Each wheel of a small robot has a coil spring standing between its swing arm and the deck above. I need the piece that locates the spring's top and limits the wheel's upward travel.

All heights are from the deck's underside. The deck is 4 mm thick, with a 5.5 mm hole on the spring's axis. The spring is 20 mm outside and 14 mm inside. At ride height it is 68 mm long, and its foot rests on the arm 71 mm down.

The arm should stop after rising about 10 mm, against a rubber pad 8 mm across and 3 mm thick that is glued to your part. As the arm rises it tilts 6 degrees and carries the spring's foot 2 mm sideways. The spring must not rub. Expect 260 N from the spring and 300 N on the pad. Yearly need: 400.

The heights settle the lengths. A 68 mm spring with its foot at 71 leaves 3 mm for the flange on which it seats. The tip must end at 71 − 10 − 3 = 58 mm, so that the pad meets the arm after 10 mm.

The flange is 22 mm across and covers the whole end of the spring. Below it the stem is 12 mm, which centres the top coils with 1 mm all round. A straight 12 mm stem would rub further down, because the foot moves 2 mm. So the lower 45 mm tapers to 8 mm, where 3 mm is free on each side. The tip then also matches the pad.

At 8 mm the stem has 50 mm² of section, and 300 N gives only 6 MPa, so aluminium is enough. An M5 thread, 10 mm deep in the top, takes one screw through the deck, and the wall round it is 3.5 mm in the stem. The part is turned from bar and parted off, faced in a collet and tapped.

The part in CadQuery (millimetres):

```python
"""Spring guide."""

import cadquery as cq

PITCH = {2.5: 0.45, 3: 0.5, 4: 0.7, 5: 0.8, 6: 1.0, 8: 1.0}
TYRE_D = 180
AXLE_Z = TYRE_D / 2
SWING_HALF = 15
SPRING_D = 20
SPRING_SEAT = 2
GUIDE_D = 12
GUIDE_FLANGE = 3
BUMP = 10
BUMP_STOP = (8, 3)
GUIDE_TAPER = 45  # the guide narrows to its tip, so that the spring's foot can swing with the arm
TUB_TOP_Z = 174


def half_section(points):
    """The section that a turned piece is revolved from; points are (diameter, z)."""
    return cq.Workplane("XZ").polyline([(d / 2, z) for d, z in points]).close()


SPRING_FOOT_Z = AXLE_Z + SWING_HALF - SPRING_SEAT
GUIDE_THREAD = (5, 10)


def spring_guide_profile():
    tip = SPRING_FOOT_Z + BUMP + BUMP_STOP[1] - TUB_TOP_Z
    return [
        (BUMP_STOP[0], tip),
        (GUIDE_D, tip + GUIDE_TAPER),
        (GUIDE_D, -GUIDE_FLANGE),
        (SPRING_D + 2, -GUIDE_FLANGE),
        (SPRING_D + 2, 0),
        (0, 0),
        (0, tip),
    ]


# A blind thread has three pitches of core hole under it.
thread_d, thread_depth = GUIDE_THREAD
pitch = PITCH[thread_d]

result = (
    half_section(spring_guide_profile())
    .revolve(360, (0, 0), (0, 1))
    .faces(">Z")
    .workplane(origin=(0, 0, 0))
    .hole(thread_d, thread_depth)
    .faces(">Z")
    .workplane(origin=(0, 0, 0))
    .hole(thread_d - pitch, thread_depth + 3 * pitch)
)
```
